- Job: screen the high-impedance electrode inputs of a titrator's measuring board from nearby motors and leads.
- Datum: centre of the board, on the top face of the steel base plate.
- The board is 56 mm wide (x) and 46 long (y). Its underside is 8 mm above the plate and it is 1.6 thick. Plugs on it reach 22.6 mm above the plate.
- Leads of up to 2.5 mm enter at the front and rear ends; some bend down into plugs from above.
- The plate has two M3 threads at x = ±37.5, y = 0, and is tied to earth.
- Solder tags of the rear sockets begin 27.6 mm behind the centre. To the right there is 44 mm of room.
- No load but handling. Indoor laboratory air.
- 1,500 a year.

The screen must cover the board, touch the earthed plate and leave both ends open for leads. A hat section in one piece does this: a roof, two walls and two feet.

It is laser-cut and folded from 0.8 mm DC01, which needs no tool of its own. Tin plating keeps the feet conductive where they meet the plate.

The walls stand 61.2 mm apart inside, which leaves 2.6 mm beside each board edge. The roof's underside is 35.6 mm up, 13 mm above the tallest plug, so leads can turn down without a kink. A length of 48 mm covers the board with 1 mm over at each end and stops 3.6 mm short of the solder tags.

Each foot has one 3.4 mm hole at 37.5 mm from the middle. That puts an M3 pan head clear of the 0.8 mm inside bend. The feet end at 42 mm, within the room on the right.

CAD program (FreeCAD, mm):

```python
"""Board shield."""

import math
import FreeCAD as App
import Part
from FreeCAD import Vector

SHIELD_T, SHIELD_HALF, SHIELD_FOOT, SHIELD_H, SHIELD_L = 0.8, 31, 11, 36, 48
SHIELD_SCREW_X = SHIELD_HALF + 6.5


def bored(d, z0, z1, at=((0, 0),)):
    """Straight holes from z0 to z1."""
    return [Part.makeCylinder(d / 2, abs(z1 - z0), Vector(x, y, min(z0, z1))) for x, y in at]


def rounded(corners):
    """Closed face through (point, radius) corners, sharp where the radius is 0."""
    arcs, ends = [], []
    for i, (p, radius) in enumerate(corners):
        if radius == 0:
            arcs.append(None)
            ends.append((p, p))
            continue
        u = (corners[i - 1][0] - p).normalize()
        v = (corners[(i + 1) % len(corners)][0] - p).normalize()
        half = u.getAngle(v) / 2
        start = p + u * (radius / math.tan(half))
        end = p + v * (radius / math.tan(half))
        middle = p + (u + v).normalize() * (radius / math.sin(half) - radius)
        arcs.append(Part.Arc(start, middle, end).toShape())
        ends.append((start, end))
    edges = []
    for i, arc in enumerate(arcs):
        if arc:
            edges.append(arc)
        edges.append(Part.LineSegment(ends[i][1], ends[(i + 1) % len(ends)][0]).toShape())
    return Part.Face(Part.Wire(edges))


def folded(path, t, r):
    """Section of a sheet t thick along its middle line, with inside radius r at each bend."""
    points = [Vector(x, 0, z) for x, z in path]
    runs = [(b - a).normalize() for a, b in zip(points, points[1:])]
    lefts = [Vector(-d.z, 0, d.x) for d in runs]
    mitres = [lefts[0], *((a + b) * (1 / (1 + a.dot(b))) for a, b in zip(lefts, lefts[1:])), lefts[-1]]
    turns = [math.copysign(1, a.x * b.z - a.z * b.x) for a, b in zip(lefts, lefts[1:])]
    right_radii = [0, *(r + t if turn > 0 else r for turn in turns), 0]
    left_radii = [0, *(r if turn > 0 else r + t for turn in turns), 0]
    right = [(p - m * (t / 2), radius) for p, m, radius in zip(points, mitres, right_radii)]
    left = [(p + m * (t / 2), radius) for p, m, radius in zip(points, mitres, left_radii)]
    return rounded(right + left[::-1])


SHIELD_PATH = [(-SHIELD_HALF - SHIELD_FOOT, SHIELD_T / 2), (-SHIELD_HALF, SHIELD_T / 2), (-SHIELD_HALF, SHIELD_H), (SHIELD_HALF, SHIELD_H), (SHIELD_HALF, SHIELD_T / 2), (SHIELD_HALF + SHIELD_FOOT, SHIELD_T / 2)]

section = folded(SHIELD_PATH, SHIELD_T, SHIELD_T)
shield = section.translated(Vector(0, -SHIELD_L / 2, 0)).extrude(Vector(0, SHIELD_L, 0))
shield = shield.cut(bored(3.4, 0, SHIELD_T, [(-SHIELD_SCREW_X, 0), (SHIELD_SCREW_X, 0)]))

result = shield
Part.show(result)
```
